- Lifts one corner of a heavy drone and turns clockwise seen from above.
- 381 mm across; the next rotor's axis is 410 mm away.
- Wanted: 68 N at 8,900 rpm from 1.6 N m.
- It sits on a ring of sharp metal teeth, 15 to 19 mm across, that bite into its underside.
- A 6 mm shaft comes up through it. From the seat, the shaft's thread runs from 11.5 to 22.5 mm, and a 1.6 mm washer and a 7 mm nut go on top.
- The nut presses with about 2.5 kN.
- Outdoors, with a flexing load at every turn, for years.
- 1,500 a year.

The diameter is fixed, so thrust has to come from blade area: three blades, up to 35 mm wide along the chord, with 178 mm of pitch. At 1,500 a year a mould pays. PA6-GF30 keeps its shape and stands repeated flexing.

The tips run at 178 m/s, so the blades' own pull matters. They run out straight from the hub at one height, and that pull doesn't bend the root. Thickness falls from 5.6 mm at the hub to 1.4 mm at the tip. Near the hub the blade turns flatter than its pitch asks, to blend into a hub only 12 mm high. At that height the washer sits just above the start of the thread.

The hub is 22 mm across. Nine pockets from below keep its walls even, so it cools without sinks, and a rib is left behind the middle of each blade. The bore is moulded small and finished to 6.05 mm, because its fit sets the balance.

CAD program (FreeCAD, mm):

```python
"""Propeller CW."""

import math
import FreeCAD as App
import Part
from FreeCAD import Vector

PROP_D, PROP_PITCH, BLADES = 381, 178, 3
HUB_D, HUB_H, HUB_BORE, HUB_DRAFT = 22, 12, 6.05, 1.5
HUB_POCKETS, HUB_POCKET_R, HUB_POCKET_D, HUB_POCKET_H = 9, 7.3, 3, 9.5  # a rib lies behind the middle of each blade
HUB_PILOT = 5.5  # the bore as moulded, blind under the gate
BLADE_EDGE, BLADE_CAMBER, BLADE_CROWN = 0.7, 0.035, 4.2  # where a section is thicker than edge and crown together, its edges thicken
BLADE_Z = 4.4  # the blades run out straight at this height, so that their own pull doesn't bend the root
BLADE = [  # radius, leading edge, trailing edge, thickness, steepest angle; the first rows blend the root into the hub
    (5, 9.3, 9.3, 5.6, 0), (9, 8.6, 8.7, 5.6, 1), (13, 8.3, 8.8, 5.4, 6), (18, 8.6, 9.9, 5.2, 14), (25, 9.6, 11.8, 4.9, 21), (33, 11.2, 14, 4.7, 24.5), (43, 13, 15.9, 4.4, 26),
    (54, 14.7, 16.8, 4.1, 25), (65, 15.8, 16.8, 3.9, 23), (77, 16.5, 16.3, 3.7, 26), (90, 16.8, 15.4, 3.5, 26), (110, 16.4, 13.6, 3.1, 26),
    (130, 15.1, 11.5, 2.7, 26), (150, 12.9, 9.6, 2.3, 26), (170, 9.8, 7.7, 1.9, 26), (182, 7.4, 6.4, 1.6, 26), (PROP_D / 2, 5.2, 5.2, 1.4, 26)]


def revolved(profile):
    """A solid of revolution about z from (radius, height) points."""
    points = [Vector(radius, 0, height) for radius, height in profile]
    face = Part.Face(Part.makePolygon(points + points[:1]))
    return face.revolve(Vector(0, 0, 0), Vector(0, 0, 1), 360)


def camber_line(row, sense, u):
    """The point of a blade's mean line at the share u of its chord, from the leading edge."""
    radius, lead, trail, _, steepest = row
    angle = min(math.atan(PROP_PITCH / (2 * math.pi * radius)), math.radians(steepest))
    y = lead - u * (lead + trail)
    arch = 4 * BLADE_CAMBER * (lead + trail) * u * (1 - u) * min(steepest / 26, 1)
    return Vector(radius, sense * y, BLADE_Z + y * math.tan(angle) + arch)


def spline(points, parameters):
    curve = Part.BSplineCurve()
    curve.interpolate(Points=points, Parameters=parameters)
    return curve.toShape()


def blade_section(row, sense):
    shares = (0, 0.04, 0.12, 0.3, 0.5, 0.7, 0.87, 1)
    fullness = (0, 0.42, 0.76, 1, 0.9, 0.62, 0.29, 0)
    edge = max(BLADE_EDGE, row[3] - BLADE_CROWN)
    sides = [[camber_line(row, sense, u) + Vector(0, 0, way * (edge + (row[3] - edge) * f) / 2) for u, f in zip(shares, fullness)] for way in (1, -1)]
    back, face = (spline(points, [float(u) for u in shares]) for points in sides)
    return Part.Wire([back, Part.makeLine(sides[0][-1], sides[1][-1]), face, Part.makeLine(sides[1][0], sides[0][0])])


def moulded_propeller(sense):
    taper = math.tan(math.radians(HUB_DRAFT))
    foot, head = (HUB_D / 2 - height * taper for height in (BLADE_Z, HUB_H - BLADE_Z))
    blade = Part.makeLoft([blade_section(row, sense) for row in BLADE], True, False, False, 8)
    hub = revolved([(0, 0), (foot, 0), (HUB_D / 2, BLADE_Z), (head, HUB_H - 0.8), (head - 0.8, HUB_H), (0, HUB_H)])
    blades = [blade.rotated(Vector(0, 0, 0), Vector(0, 0, 1), i * 360 / BLADES) for i in range(BLADES)]
    prop = hub.fuse(blades).removeSplitter()
    cores = [Part.makeCone(HUB_PILOT / 2, HUB_PILOT / 2 - HUB_POCKET_H * taper, HUB_POCKET_H)]
    for i in range(HUB_POCKETS):
        angle = math.radians((i + 0.5) * 360 / HUB_POCKETS)
        place = Vector(HUB_POCKET_R * math.cos(angle), HUB_POCKET_R * math.sin(angle), 0)
        cores.append(Part.makeCone(HUB_POCKET_D / 2, HUB_POCKET_D / 2 - HUB_POCKET_H * taper, HUB_POCKET_H, place))
    return prop.cut(cores)


def propeller(sense):
    bore = Part.makeCylinder(HUB_BORE / 2, HUB_H + 2, Vector(0, 0, -1))
    return moulded_propeller(sense).cut(bore)


result = propeller(-1)
Part.show(result)
```
